Design the outer part of a telescoping conveyor leg. Heights are measured down from the underside of the bar welded across its top.

- That underside is set anywhere from 652 to 905 mm above the dolly deck that the leg stands on.
- Inside slides a leg 30 mm square and 380 long, standing on a 6 mm foot plate on that deck.
- Two M8 screws, 543 and 603 mm down, press on the inner leg from one side. Their threads are in a pad welded outside.
- A crossbar 35 mm square is welded on with its middle 486 mm down.
- Load per leg: 400 N of weight, and a 100 N push at the foot, square to the stand.
- Indoors, painted surroundings.
- 400 a year.

The tube has to guide a 30 mm leg, stay clear of the foot at the lowest setting and keep both screws on the leg at the highest.

Square S235 tube of 35 × 2 has a 31 mm inside, so the leg slides with 1 mm of play, which the screws take up. It welds well and needs only sawing and drilling.

I cut it 627 mm long. At the lowest setting its end stands 652 − 627 = 25 mm above the deck, 19 above the foot plate. At the highest, the inner leg reaches 108 mm into it and ends 24 mm above the upper screw.

The push bends it most at the top: 100 N × 0.905 m = 91 N m. With a section modulus of about 2,700 mm³ that is 34 MPa, far below yield.

Two 9 mm holes let the M8 screws through. They pierce one wall only, so the opposite wall stays whole where the leg is pressed against it.

The model, in OpenSCAD:

```openscad
// Upright. Its lower end lies on z = 0, its top on z = 627, against the bar's underside.
// LEG_Z, PAD_Z and BED_Z are heights above the floor under the dolly, at one setting:
// the tube's lower end, the middle between the screws and the bar's top.

$fn = 96;
eps = 0.01;

SIDES = [-1, 1];  // lower, upper screw
CLEAR_8 = 9;
LEG = 35;
TUBE_WALL = 2;
TUBE_R = 3;
LEG_Z = 349;
PAD_Z = 403;
CLAMP_PITCH = 60;
TOP_BAR_H = 25;
BED_Z = 1001;

module rounded_square(size, r) {
    offset(r = r)
        square(size - 2 * r, center = true);
}

module square_tube(size) {
    difference() {
        rounded_square(size, TUBE_R);
        rounded_square(size - 2 * TUBE_WALL, TUBE_R - TUBE_WALL);
    }
}

UPRIGHT_L = BED_Z - TOP_BAR_H - LEG_Z;
UPRIGHT_HOLES = [for (k = SIDES) PAD_Z - LEG_Z + k * CLAMP_PITCH / 2];

module upright() {
    difference() {
        linear_extrude(height = UPRIGHT_L)
            square_tube(LEG);
        for (z = UPRIGHT_HOLES)
            translate([-LEG / 2 - eps, 0, z])
                rotate([0, 90, 0])
                    cylinder(d = CLEAR_8, h = 2 * TUBE_WALL + eps);
    }
}

upright();
```
